This plate carries a plunge router and slides on four low-friction pads of a jig, steered by two pins. From the bit's axis, the pins' bushes, 11.04 mm in diameter, are pressed in at 127 mm left and right, and the pads, 102 × 23 mm, lie 61 mm before and behind those points. Router and hands press down with 150 N. Four posts that grip the router's fence rods take M4 screws at (−78, −23.6), (28.4, 70.5), (−14.5, −80.2) and (81.4, 4.6). Other routers are fixed by M4 or M5 screws on various patterns within about 115 mm of the bit. One hand pushes with 50 N on a grip with M5 threads 75 mm apart, well away from the cutter. The bit is 8 mm. Nothing may stand out below; 2,500 a year.

It must be flat, stiff and smooth below, with accurate holes, so I mill it from 6061-T6 plate and anodise it.

Between the pads the span is 152 mm. With 150 mm of sound width at 4.7 mm thick, 150 N bends it by about 0.12 mm. At 3 mm it would bend almost four times as much, and an M5 countersink, 2.85 mm deep, would leave hardly any metal under the head.

All screw holes and slots are countersunk from below, so every head lies flush. Fourteen M5 holes, three M4 ones and thirteen slots suit different router bases. The M4 holes are 4.5 mm with 8.96 mm countersinks, like the posts' holes: in a 4 mm hole the screw would have no play, and in a 7.5 mm countersink its head would stand out by 0.73 mm. The bit's hole is 18 mm.

The bush holes are 11 mm, which gives a 0.04 mm press. Beside the left one a crescent window shows the guide below.

The outline reaches well onto all four pads and runs out to a wing at the front left. The grip stands there, about 184 mm from the bit. Corners are rounded 6 mm for the hands.

CAD program (FreeCAD, mm):

```python
"""Sub-base."""

import FreeCAD as App
import Part
from FreeCAD import Vector
from math import acos, atan2, cos, degrees, hypot, radians, sin, tan

SIDES = (-1, 1)
CSK_HEAD = {3: 6.72, 4: 8.96, 5: 11.2}  # ISO 10642
CLEAR = {3: 3.4, 4: 4.5, 5: 5.5, 6: 6.6}
PIN_X = 127
SUB_T = 4.7
SUB_HOLES = [(s * x, s * y) for s in SIDES for x, y in ((42.5, 56.5), (63, 60.5), (79.5, 70), (-58.5, 42))] + [
    (-79.5, 70), (11.5, 57), (63.5, 0), (-8.5, -49), (0.5, -57), (-92.5, -62)]
SUB_SMALL_HOLES = [(50.5, 28), (48.5, 17), (-55.5, -17)]
SUB_SLOTS, SUB_SLOT = [(s * x, t * 41) for s in SIDES for t in SIDES for x in (75.5, 86, 96.5)], (22, 4.5)
BIT_HOLE, SUB_SHORT_SLOT = 18, ((79.5, -70), (79.5, -62))
GRIP_AT = (-162.5, -85.5)
GRIP_ANGLE = 19
GRIP_L = 75
RODS_ANGLE = 41.5
POSTS = [(-74, 44.5), (68, 44.5), (-64, -61), (64, -61)]  # along and across the rods
U_SCREW = 10.5
BUSH_D = 11
Z = Vector(0, 0, 1)


def polar(r, angle, centre=(0, 0)):
    return centre[0] + r * cos(radians(angle)), centre[1] + r * sin(radians(angle))


def line(a, b):
    return Part.LineSegment(Vector(*a, 0), Vector(*b, 0)).toShape()


def arc(a, b, c):
    return Part.Arc(Vector(*a, 0), Vector(*b, 0), Vector(*c, 0)).toShape()


def rounded_plate(edges, radius):
    """A plate of the sub-base's thickness, with its upright edges rounded."""
    plate = Part.Face(Part.Wire(edges)).extrude(Vector(0, 0, SUB_T))
    upright = [e for e in plate.Edges if abs(e.Vertexes[0].Z - e.Vertexes[-1].Z) > SUB_T / 2]
    return plate.makeFillet(radius, upright)


def sub_base_blank():
    return rounded_plate(
        [
            arc((126, -96), (145, 0), (126, 96)),
            line((126, 96), (60, 96)),
            line((60, 96), (-73, 84)),
            line((-73, 84), (-76, 96)),
            line((-76, 96), (-126, 96)),
            arc((-126, 96), (-140, 40), (-147, -20)),
            line((-147, -20), (-228, -57)),
            line((-228, -57), (-210, -112)),
            line((-210, -112), (-136, -112)),
            line((-136, -112), (-124, -96)),
            line((-124, -96), (126, -96)),
        ],
        6,
    )


def sub_base_window():
    """A round window, less a disc around the pin."""
    pin, centre = (-PIN_X, 0), (-PIN_X + 2, -11)
    r, pin_r = 14.5, 9.5
    dx, dy = centre[0] - pin[0], centre[1] - pin[1]
    apart, toward = hypot(dx, dy), degrees(atan2(dy, dx))
    half = degrees(acos((pin_r**2 + apart**2 - r**2) / (2 * pin_r * apart)))
    start, end = [polar(pin_r, toward + s * half, pin) for s in SIDES]
    return rounded_plate(
        [arc(start, polar(pin_r, toward, pin), end), arc(end, polar(r, toward, centre), start)],
        2,
    )


def slot(x, y, reach, width, height, draft):
    """A slot along Y, with its end centres this reach apart."""
    r = width / 2
    top = r - height * tan(radians(draft))
    if draft:
        end = Part.makeCone(r, top, height, Vector(0, 0, 0), Z, 180)
    else:
        end = Part.makeCylinder(r, height, Vector(0, 0, 0), Z, 180)
    far = end.translated(Vector(0, reach / 2, 0))
    near = far.rotated(Vector(0, 0, 0), Z, 180)
    section = [(-r, 0), (-top, height), (top, height), (r, 0), (-r, 0)]
    middle = Part.Face(Part.makePolygon([Vector(u, -reach / 2, v) for u, v in section]))
    middle = middle.extrude(Vector(0, reach, 0))
    return middle.multiFuse([near, far]).translated(Vector(x, y, 0))


def sub_base_slots(width, height, draft=0):
    """All the slots at this width, narrowing upward by the draft."""
    reach = SUB_SLOT[0] - SUB_SLOT[1]
    (x, low), (_, high) = SUB_SHORT_SLOT
    slots = [slot(*at, reach, width, height, draft) for at in SUB_SLOTS]
    return slots + [slot(x, (low + high) / 2, high - low, width, height, draft)]


def post_places():
    """Each U-post, with its thick leg toward the bit."""
    rods = App.Placement(Vector(0, 0, 0), App.Rotation(Z, RODS_ANGLE))
    return [
        rods * App.Placement(Vector(along, across, 0), App.Rotation(Z, -90 if across > 0 else 90))
        for along, across in POSTS
    ]


def post_screws():
    return [tuple(place.multVec(Vector(U_SCREW, 0, 0)))[:2] for place in post_places()]


def grip_screws():
    return [polar(s * GRIP_L / 2, GRIP_ANGLE, GRIP_AT) for s in SIDES]


def screw_hole(x, y, d, head):
    """A clearance hole with a 90 degree countersink from below."""
    at = Vector(x, y, 0)
    return Part.makeCylinder(d / 2, SUB_T, at).fuse(Part.makeCone(head / 2, 0, head / 2, at))


base = sub_base_blank().cut(sub_base_window()).cut(sub_base_slots(SUB_SLOT[1], SUB_T))
for places, d in (([(0, 0)], BIT_HOLE), ([(-PIN_X, 0), (PIN_X, 0)], BUSH_D)):
    base = base.cut([Part.makeCylinder(d / 2, SUB_T, Vector(x, y, 0)) for x, y in places])
# every screw's head lies flush in the sliding face
for places, d, head in (
    (post_screws() + SUB_SMALL_HOLES, CLEAR[4], CSK_HEAD[4]),
    (SUB_HOLES + grip_screws(), CLEAR[5], CSK_HEAD[5]),
):
    base = base.cut([screw_hole(x, y, d, head) for x, y in places])
base = base.cut(sub_base_slots(CSK_HEAD[4], SUB_T / 2, 45))

result = base.removeSplitter()
Part.show(result)
```
